A fixed pin is wanted, 200,000 a year, to carry the middle gear of a toy car's gearbox, which turns on it at up to 617 rpm on an oil-filled sintered bore of 8.05 mm. With the back of the case as height 0, the plastic base holds the pin in a blind socket of 8.06 mm from -4 to 3.3, and the cover steadies it in an 8.12 mm socket from 32.2 to 36 and must lift off freely. When the road wheel is blocked, the gear pushes sideways with 619 N at height 11.6 and 192 N at 26.4, both the same way.

The sintered bore needs a hard, smooth partner, so I use 16MnCr5, headed to length, case-hardened and ground to 8 mm.

Between its two sockets the pin spans 28.9 mm. The base side takes about 480 N, which at 8.3 mm from the socket's mouth makes 4 N m, or about 80 MPa in bending. Strength is therefore no worry. The diameter buys stiffness, which keeps the teeth in line: a 5 mm pin would bend six and a half times as far.

The lowest 6 mm are knurled to a mean diameter of 8.1 mm and grip the base's socket, so the pin neither turns nor lifts with the cover. At 39.5 mm long it ends at 35.5, half a millimetre short of the cover's socket floor, and the case can close fully. Both ends have a 0.4 mm chamfer to start them in their sockets.

The part in OpenSCAD (millimetres):

```openscad
// Middle pin, standing on its knurled foot: z = 0 here is height -4 in the case.

$fn = 96;

LEAD_IN = 0.4;
MIDDLE_PIN_D = 8;
PIN_L = 39.5;
KNURL_L = 6;
KNURL_OVER = 0.1;  // the knurled foot over the ground shank

module pin(diameter) {
    shank_r = diameter / 2;
    foot_r = (diameter + KNURL_OVER) / 2;

    rotate_extrude()
        polygon([
            [0, 0],
            [foot_r - LEAD_IN, 0],
            [foot_r, LEAD_IN],
            [foot_r, KNURL_L],
            [shank_r, KNURL_L],
            [shank_r, PIN_L - LEAD_IN],
            [shank_r - LEAD_IN, PIN_L],
            [0, PIN_L]
        ]);
}

pin(MIDDLE_PIN_D);
```
